This part centres two DN100 vacuum flanges, sets their distance and carries the O-ring between them. Dimensions are from the ring's axis and mid-plane.

- Flanges, one each side: recess 102 mm diameter, 4.5 mm deep, edge broken 0.3 mm. Faces stop 1.95 mm either side of the mid-plane, under 5 kN in all.
- Either side fits either flange, and guides it before it touches the cord.
- O-ring: 5.33 mm cord, centred on the mid-plane, 109 mm inside when fitted. It must not slide off.
- Squeezed, the cord pushes inward; the part must yield about 0.35 mm in radius when cold.
- Open area lost: 10% of the 102 mm circle at most.
- Vacuum of 1e-8 mbar; air, nitrogen, argon; 150 °C bake.
- 5,000 a year at low cost. Larger diameters with the same flange spacing will follow.

Two flanges and a cord meet this ring, and one constant section can serve all three: a T on its side. That lets it be coiled from extruded 6063-T6 and sawn into turns, with dies that later diameters share. Turning from tube would waste most of the metal. The surface stays bare, since an anodic layer holds water.

The tube is 101.7 mm outside, for 0.3 mm of play, and 99.5 mm inside, which costs 6.7% of the area with the gap shut. It is 8 mm wide, so each lip stands 2.05 mm past the rib. The cord stands only 0.7 mm proud, so the lip enters first, led by 0.4 mm radii.

The rib is 3.9 mm thick and carries 5 kN at about 4 MPa. Its 110.1 mm rim overlaps the cord by 0.55 mm. The seat has a 1.95 mm radius. Yielding 0.35 mm in radius closes the gap by 2.2 mm, so the saw cut is 3 mm.

The model, in build123d:

```python
"""Inner ring."""

from math import sqrt
from build123d import *

EDGE_R = 0.4
SMALL_R = 0.2  # wherever the cord or a flange's recess edge comes near
O_RING_D = 109  # inside, as fitted: stretched by 1.6%
GROOVE_W = 3.1
OVERLAP = 0.55  # of the groove's edges over the cord
RECESS_D = 102
PILOT_D = RECESS_D - 0.3  # nominal: the cord's grip takes the split ring 0.1 to 0.3 under it
BORE_D = 99.5
WIDTH = 8  # the rear lip mirrors the front one
RIB_T = 3.9  # stops the flanges at 26% squeeze of the stretched cord
SEAT_R = RIB_T / 2  # fits the squeezed cord
INNER_GAP = 3
OUTER_D = 128
RIB_R = O_RING_D / 2 + OVERLAP
SEAT_CENTRE_R = RIB_R + sqrt(SEAT_R**2 - (GROOVE_W / 2)**2)
OUTWARD = (Align.MIN, Align.CENTER)


def inner_section():
    """T profile with the O-ring's seat; x is the radius and y the ring's axis."""
    with BuildSketch() as section:
        with Locations((BORE_D / 2, 0)):
            Rectangle((PILOT_D - BORE_D) / 2, WIDTH, align=OUTWARD)
            Rectangle(RIB_R - BORE_D / 2, RIB_T, align=OUTWARD)
        with Locations((SEAT_CENTRE_R, 0)):
            Circle(SEAT_R, mode=Mode.SUBTRACT)
        fillet([v for v in section.vertices() if abs(v.Y) < WIDTH / 2 - EDGE_R], SMALL_R)
        fillet([v for v in section.vertices() if abs(v.Y) > WIDTH / 2 - EDGE_R], EDGE_R)  # the lips' lead-in
    return section.face()


section = inner_section()
gap = INNER_GAP

with BuildPart() as ring:
    with BuildSketch(Plane.XZ):
        add(section)
    revolve(axis=Axis.Z)
    with BuildSketch():
        Rectangle(OUTER_D, gap, align=OUTWARD)
    extrude(amount=WIDTH, both=True, mode=Mode.SUBTRACT)

result = ring.part
```
